On a walk-behind mower, a belt pulley of soft sheet steel is clamped to an upright 12 mm shaft, and we need the piece that seats it there. The shaft has two flats 8.5 mm apart. Where they end, they leave two small ledges, about 10 mm² each, and these are the only seat. The pulley's underside must lie 2 mm above the ledges; it is flat out to 34 mm radius. An M8 nut above the pulley pulls the stack down with about 8 kN, and the drive passes 1.5 N m. A fixed bush flange, 24 mm across, ends 1.2 mm below the ledges. The place is under a cover but sees damp and dust. We need 100,000 a year.

The nut's 8 kN on 20 mm² of ledge is 400 MPa. Soft pulley sheet would sink into that seat and the nut would lose its clamp, so I put a hard washer between them. It is C45, blanked from 2 mm strip, hardened to 40 HRC, tumbled and blackened.

The hole repeats the shaft's section with a little play: 12.1 mm across the round and 8.6 mm across the flats. If the flats of this piece alone carried the 1.5 N m, the pressure at their ends would be about 64 MPa, which is low for hardened steel. The outside is a plain 32 mm circle. It stays on the flat part of the pulley and gives it a much wider seat than the ledges do. With no bends and one thickness, a single blanking tool makes it.

CAD program (CadQuery, mm):

```python
"""Pulley hub."""

import cadquery as cq

DRIVEN_FLATS = 8.5
HUB_T = 2


def driven_hole():
    flats = cq.Workplane("XY").rect(20, DRIVEN_FLATS + 0.1).extrude(HUB_T)
    return cq.Workplane("XY").circle(6.05).extrude(HUB_T).intersect(flats)


result = cq.Workplane("XY").circle(16).extrude(HUB_T).cut(driven_hole())
```
